This rod pushes a live contact from an earthed mechanism. It joins two steel fittings on one axis, and its length is yours to choose.

Each fitting ends in a grooved stub to be held by the rod: Ø16, 26 mm long, with two grooves Ø12 x 5. The lower one has an earthed flange Ø38, which is the datum. A fixed live disc lies 136 mm above that flange with the breaker open; the rod then rises 9 mm to close, or 12 mm once the contacts are worn. All this happens in a dry bore at least 62 mm wide.

The rod pushes with 2,000 N and takes the jerk of opening, 10,000 times. It must hold 42 kV for a minute and 75 kV impulse, with at least 120 mm between live and earthed metal. We need 4,500 a year.

Air distance and worn contacts set the length between them. At 121 mm the two fittings are more than 120 apart, and the top clears the live disc by 6 mm after the 9 mm stroke, and by 136 - 121 - 12 = 3 mm at full wear. A rod of 124 mm would leave nothing there, and a top that meets the disc takes the push off the contacts. The upper fitting has to make up the 3 mm: its designer is asked for 52 mm from the rod to its shoulder, in place of 49.

Epoxy is cast under pressure round both grooved stubs, so the resin locks into them and no glue joint or thread carries the jerk. Between the stubs 69 mm of solid resin remain, or about 1.1 kV/mm at 75 kV.

The body is Ø30, which leaves a 7 mm wall round the stubs. Pushing with 2,000 N loads that wall with only 4 MPa. Nine sheds Ø42, 12 mm apart, lengthen the surface path from 121 to about 199 mm, in case the bore collects damp or dust. They stay 10 mm from the bore. Their roots and rims are rounded.

The model, in CadQuery:

```python
"""Insulating rod."""

import cadquery as cq

ROD_Z, ROD_TOP, ROD_GRIP = 300, 421, 26
ROD_LENGTH = ROD_TOP - ROD_Z


def sheds(core_d, first, pitch, diameters, slope=0.2):
    """The corners of a row of weather sheds, going up."""
    r, corners = core_d / 2, []
    for k, d in enumerate(diameters):
        z = first + k * pitch
        corners += [(r, z - 2), (d / 2, z - 1), (d / 2, z + 1), (r, z + 1 + slope * (d / 2 - r))]
    return corners


def steps(start, *lands):
    """The corners of a stepped round profile from z = start: each land is (diameter, z at its end)."""
    corners = []
    for d, end in lands:
        corners += [(d / 2, start), (d / 2, end)]
        start = end
    return corners


# The grooved end of a fitting, cast into the insulating rod
grip_lands = [(16, 6), (12, 11), (16, 16), (12, 21), (16, ROD_GRIP)]
grip = (
    cq.Workplane("XZ")
    .polyline([(0, 0), *steps(0, *grip_lands), (0, ROD_GRIP)])
    .close()
    .revolve(360, (0, 0, 0), (0, 1, 0))
    .faces(">Z")
    .edges()
    .chamfer(1)
)

corners = [(0, 0), (15, 0), *sheds(30, 12, 12, [42] * 9), (15, ROD_LENGTH), (0, ROD_LENGTH)]
profile = (
    cq.Sketch()
    .polygon([*corners, corners[0]])
    # shed rims
    .vertices(">X")
    .fillet(0.9)
    .reset()
    # shed roots
    .vertices(cq.selectors.BoxSelector((14.99, 1, -1), (15.01, ROD_LENGTH - 1, 1)))
    .fillet(1.5)
    .reset()
    # top of the rod
    .vertices(cq.selectors.NearestToPointSelector((15, ROD_LENGTH, 0)))
    .fillet(3)
    .reset()
)

result = (
    cq.Workplane("XZ")
    .placeSketch(profile)
    .revolve(360, (0, 0, 0), (0, 1, 0))
    .cut(grip)
    .cut(grip.mirror("XY").translate((0, 0, ROD_LENGTH)))
)
```
